House a drone's battery on its tray, so that a crew can slide the pack in from the front by its handle. Sixty a year.

Origin: centre of the tray's top face, x rearward. The tray is 254 mm long and 304 mm wide. The pack is 236 x 172 x 104 mm and weighs 7.2 kg; it rests on the tray with its front at x = -122. A 19 mm lead leaves the middle of its rear face, 61 mm up. The tray's M3 screws, at x = ±48.5 and ±76.5, y = ±99, can hold the box as well.

Foam pads will take up the play above and behind the pack. A strap goes round everything; its keeper is screwed to the roof from below at x = 118, y = 27.5 and 62.5. The aircraft may be carried at any angle, so the pack can lean on the box with its full 71 N. It will be rained on and splashed with paint.

The tray is already a floor, so the box is only a hood: roof, two sides and two 18 mm flanges under the tray's screws. One laser-cut blank of 1.2 mm 5052 gives it in eight bends, and powder coat keeps paint and water off the metal.

Inside it is 173.6 mm wide, 0.8 mm clear on each side of the pack, and 108.8 mm high, which leaves 4.8 mm for pads. With so little side play the pack would catch on a square edge, so the front of each side flares out by 25 degrees.

At the rear, a 56 mm flap folds in from each side. The 64 mm between them lets the lead and its bend through. Each flap takes half of 71 N about 23 mm from its bend: 820 N mm on 22.6 mm3, or 36 MPa. They stand 11.8 mm behind the pack, which is room for the rear pads.

The part in CadQuery (millimetres):

```python
"""Battery box. A hood on two flanges. The pack slides in at the front, against a flap on each side of its lead."""

import math
import cadquery as cq

CLEAR = {2: 2.4, 3: 3.4, 4: 4.5, 5: 5.5, 6: 6.6}
LEG_D = 20
LEG_X = 62.5
EAR_CLEAR = 3.2
TUBE_DOWEL = (3, 6)  # diameter and length of a dowel in the clamps under the tray
TUBE_CLAMP = dict(bore=LEG_D, high=15, half=18.5, thick=10, bolt=14, screw=3, dowel=TUBE_DOWEL[0])
TRAY_CLAMP_Y = (-99, 99)
TRAY_SIZE = (254, 304)
BOX_W, BOX_H, BOX_T, BOX_FLANGE, BOX_FLAP = 176, 110, 1.2, 18, 56
BOX_R = BOX_T
BOX_MOUTH, BOX_FLARE = -120, (10, 25)  # its front edge; length and angle of the lips that lead the pack in
STRAP_Y = 45
KEEPER_X = 118
KEEPER_SCREW = 17.5
PLAN = "XY"
END = "YZ"


def sin(angle):
    return math.sin(math.radians(angle))


def cos(angle):
    return math.cos(math.radians(angle))


def tan(angle):
    return math.tan(math.radians(angle))


def slab(sketch, plane, start, end):
    """Extrudes a flat sketch along the plane's normal."""
    return cq.Workplane(plane).workplane(offset=start).placeSketch(sketch).extrude(end - start)


def figure(points):
    """A polygon; a third number rounds that corner."""
    corners = [p[:2] for p in points]
    shape = cq.Sketch().polygon(corners + corners[:1])
    for p in points:
        if len(p) > 2:
            shape = shape.reset().vertices(cq.selectors.NearestToPointSelector((*p[:2], 0))).fillet(p[2])
    return shape.reset()


def both(half):
    return (-half, half)


def drill(plane, points, d, start, end):
    """Holes along the plane's normal."""
    return cq.Workplane(plane).workplane(offset=start).pushPoints(points).circle(d / 2).extrude(end - start)


def clamp_bolts(places):
    return [(x + u, y) for x in both(LEG_X) for y in places for u in both(TUBE_CLAMP["bolt"])]


KEEPER_SCREWS = [(KEEPER_X, STRAP_Y + y) for y in both(KEEPER_SCREW)]
BOX_FLAP_Z = (8, BOX_H - 8)
BOX_SETBACK = BOX_T + BOX_R  # roof and sides end where the flaps' bend begins


def box_lip(side):
    """Seen from above: it bends outward at the mouth."""
    (length, angle), half, t, r = BOX_FLARE, BOX_W / 2, BOX_T, BOX_R
    outer, inner = (r * tan(angle / 2), (r + t) * tan(angle / 2))
    tip = (BOX_MOUTH - outer - (length + outer) * cos(angle), half + (length + outer) * sin(angle))
    points = [
        (BOX_MOUTH + 2, half),
        (BOX_MOUTH - outer, half, r),
        tip,
        (tip[0] - t * sin(angle), tip[1] - t * cos(angle)),
        (BOX_MOUTH - inner, half - t, r + t),
        (BOX_MOUTH + 2, half - t),
    ]
    return figure([(p[0], side * p[1], *p[2:]) for p in points])


half, t, r, rear = BOX_W / 2, BOX_T, BOX_R, TRAY_SIZE[0] / 2
right = [
    (half, BOX_H, r + t),
    (half, t, r),
    (half + BOX_FLANGE, t),
    (half + BOX_FLANGE, 0),
    (half - t, 0, r + t),
    (half - t, BOX_H - t, r),
]
box = slab(figure(right + [(-p[0], *p[1:]) for p in right[::-1]]), END, BOX_MOUTH, rear - BOX_SETBACK)
for s in (-1, 1):
    flap = [
        (rear - 2 * BOX_SETBACK, s * half),
        (rear, s * half, r + t),
        (rear, s * (half - BOX_FLAP)),
        (rear - t, s * (half - BOX_FLAP)),
        (rear - t, s * (half - t), r),
        (rear - 2 * BOX_SETBACK, s * (half - t)),
    ]
    box = box.union(slab(figure(flap), PLAN, *BOX_FLAP_Z))
    box = box.union(slab(box_lip(s), PLAN, *BOX_FLAP_Z))
box = box.cut(drill(PLAN, clamp_bolts(TRAY_CLAMP_Y), CLEAR[3], 0, t))
box = box.cut(drill(PLAN, KEEPER_SCREWS, EAR_CLEAR, BOX_H - t, BOX_H))

result = box
```
